Design the top of a welded riser that carries a six-axis painting robot. All positions are from the riser's vertical axis.

- Below: a steel tube, 180 mm outside, 6 mm wall, to which the part is welded.
- Above: the robot's cast foot, with 18 mm holes for M16 bolts at (±130, ±130). It has a 12 mm reamed hole at (-104, 104) and a 12 mm wide slot at (104, 104) for dowels. The foot measures 313 mm over its four lugs and 262 mm between them.
- The foot's underside has a 124 mm round opening in the middle, which must stay open from below.
- The bolts reach 19 mm below the foot.
- Worst load: 1,500 N·m of tilting in any direction, and 1,000 N·m about the axis.
- Any robot must fit any riser.
- Paint mist; 1,000 a year.

The bolts stand 184 mm from the axis but the tube only 90, so the corners work as brackets. Tilting over a diagonal puts 1,500 / (2 × 0.184) = 4.1 kN on one bolt. Where a lug joins the middle it is 107 mm wide, 52 mm inside the bolt. At 20 mm thick that gives about 30 MPa, low for mild steel.

The same 20 mm lets M16 threads run right through and take the bolts' full 19 mm, so no nuts are needed under the plate.

It is laser-cut, so following the foot's lugged outline costs nothing and leaves no broad ledge for paint. A 130 mm hole clears the foot's opening.

Welding pulls a plate out of true. The bolt holes are therefore drilled and tapped, and the dowel holes drilled and reamed, in a jig afterwards, which keeps risers interchangeable. The dowel holes are 0.03 mm under size, so that the dowels stay in the riser when a robot is lifted off.

CAD program (CadQuery, mm):

```python
"""Riser plate."""

import cadquery as cq


def grid(xs, ys):
    return [(x, y) for x in xs for y in ys]


RISER_WAY = 130  # middle hole, which clears the opening in the robot's foot
RISER_TOP_T = 20
FOOT = 320
FOOT_R = 20
FOOT_WAIST = 131
FOOT_LUG = [(FOOT_WAIST, 55), (FOOT / 2, 129), (129, FOOT / 2), (55, FOOT_WAIST)]
FOOT_OUTLINE = [(sx * x, sy * y) for sx, sy in ((1, 1), (-1, 1), (-1, -1), (1, -1)) for x, y in FOOT_LUG[::sx * sy]]
FOOT_BOLTS = grid((-130, 130), (-130, 130))
FOOT_DOWELS, DOWEL_D, DOWEL_PRESS = [(-104, 104), (104, 104)], 12, 0.03


plate = (
    cq.Workplane("XY")
    .polyline(FOOT_OUTLINE)
    .close()
    .extrude(RISER_TOP_T)
    .edges("|Z")
    .fillet(FOOT_R)
    .faces(">Z")
    .workplane(origin=(0, 0, RISER_TOP_T))
    .hole(RISER_WAY)
    .pushPoints(FOOT_BOLTS)
    .hole(16)
    .pushPoints(FOOT_DOWELS)
    .hole(DOWEL_D - DOWEL_PRESS)
)

result = plate
```
